This panel carries the rail with all the electrical devices inside a sealed plastic box. They are fitted to it on the bench, then the panel goes into the box from the front. One per box, 20,000 a year.

Datum: panel centre, front face; x right, y up, z forward.

- Box: four M4 screws at (±87.5, ±122.5), into bosses whose tops lie at z -3. The back wall is at z -11, and there the box measures 220 x 320 mm inside. Four more bosses, 9 mm across, stand at (±101, ±151) and rise to z -2.
- Rail: lies on the front face along y -7.5. Two 4.2 x 9.5 mm tapping screws hold it at x ±75, through 1 mm of steel.

The devices weigh about 1 kg, and people push on their handles and fuse carriers. The parts are live at 550 V. Air in the box may reach 65 °C, by estimate.

Hand pushes on the devices are the load to design for, because 1 kg of weight is only 10 N. I let the box's back wall take them. The plate is a 3 mm sheet with a rim and ribs behind it, 10.8 mm deep in all, so they stop 0.2 mm short of the wall and rest on it when someone pushes.

It is moulded in flame-retardant ABS, which insulates and is shielded here from sun and rain.

The sheet has 3 mm square holes at a pitch of 5 mm, leaving bars 2 mm wide. The ribs are 1.6 mm thick at their edges and run along those bars, so none crosses a hole.

At 211 x 312 mm the plate clears the box by 4 to 5 mm all round. A quarter circle of 15 mm radius is cut out of each corner, since the outer bosses rise 1 mm into the sheet's thickness.

Behind each rail screw is an 8.8 mm boss. The screw gets 8.5 mm of plastic there, where the sheet alone would give 3 mm.

The model, in CadQuery:

```python
"""Mounting plate."""

from math import hypot
import cadquery as cq

WALL = 3
DEPTH = 117
PLATE_W, PLATE_H, PLATE_T, PLATE_DEEP = 211, 312, 3, 103
PLATE_BACK = DEPTH - WALL - PLATE_DEEP - 0.2  # rim and ribs reach to the back wall
GRID, GRID_HOLE, COLUMNS, ROWS = 5, 3, 40, 60
GRID_DRAFT = 1.5  # degrees
PLATE_SCREWS = [(x, y) for x in (-87.5, 87.5) for y in (-122.5, 122.5)]
RAIL_AT = -7.5
RAIL_SCREWS = [(x, RAIL_AT) for x in (-75, 75)]


def grid_pins(low=-PLATE_H / 2, high=PLATE_H / 2):
    """The plate's drafted square holes between two heights: none at the corners or the screws."""
    pin = cq.Workplane("XY").rect(GRID_HOLE, GRID_HOLE).extrude(-PLATE_T, taper=GRID_DRAFT).solids().val()
    places = [(GRID * (i - (COLUMNS - 1) / 2), GRID * (j - (ROWS - 1) / 2)) for i in range(COLUMNS) for j in range(ROWS)]
    places = [(x, y) for x, y in places if low < y < high and abs(x) + abs(y) < GRID * ((COLUMNS + ROWS) / 2 - 3.5)
              and all(hypot(x - a, y - b) > 4 for a, b in PLATE_SCREWS) and all(hypot(x - a, y - b) > 6 for a, b in RAIL_SCREWS)]
    return cq.Workplane("XY").pushPoints(places).eachpoint(lambda loc: pin.moved(loc))


def plate_blank():
    outline = (
        cq.Sketch()
        .rect(PLATE_W, PLATE_H)
        .rarray(PLATE_W, PLATE_H, 2, 2)
        .circle(15, mode="s")
        .reset()
        .vertices()
        .fillet(2)
        .reset()
    )
    pockets = (  # rim and ribs behind
        cq.Sketch()
        .rect(PLATE_W - 2 * 2, PLATE_H - 2 * 2)
        .rarray(PLATE_W, PLATE_H, 2, 2)
        .circle(15 + 2, mode="s")
        .reset()
        .rarray(1, 8 * GRID, 1, 8)
        .rect(PLATE_W, 1.6, mode="s")
        .reset()
        .rarray(10 * GRID, 1, 4, 1)
        .rect(1.6, PLATE_H, mode="s")
        .reset()
    )
    hollow = (
        cq.Workplane("XY", origin=(0, 0, -PLATE_BACK))
        .placeSketch(pockets)
        .extrude(PLATE_BACK - PLATE_T, taper=1)
    )
    bosses = (
        cq.Workplane("XY", origin=(0, 0, -PLATE_T))
        .pushPoints(RAIL_SCREWS)
        .circle(4.4)
        .extrude(PLATE_T - PLATE_BACK, taper=1)
    )
    return (
        cq.Workplane("XY")
        .placeSketch(outline)
        .extrude(-PLATE_BACK, taper=1)
        .cut(hollow)
        .union(bosses)
        .pushPoints(PLATE_SCREWS)
        .hole(4.5)
        .pushPoints(RAIL_SCREWS)
        .hole(3.3)
    )


def with_grid(blank):
    """A blank with the grid's pins cut out, in bands of four rows."""
    edges = [-PLATE_H, *[GRID * (row - ROWS / 2) for row in range(4, ROWS, 4)], PLATE_H]
    bands = []
    for low, high in zip(edges, edges[1:]):
        band = cq.Workplane("XY", origin=(0, (low + high) / 2, 0)).box(2 * PLATE_W, high - low, DEPTH)
        bands.append(blank.intersect(band).cut(grid_pins(low, high)).solids().val())
    first, *others = bands
    return cq.Workplane(obj=first.fuse(*others, glue=True))


result = with_grid(plate_blank())
```
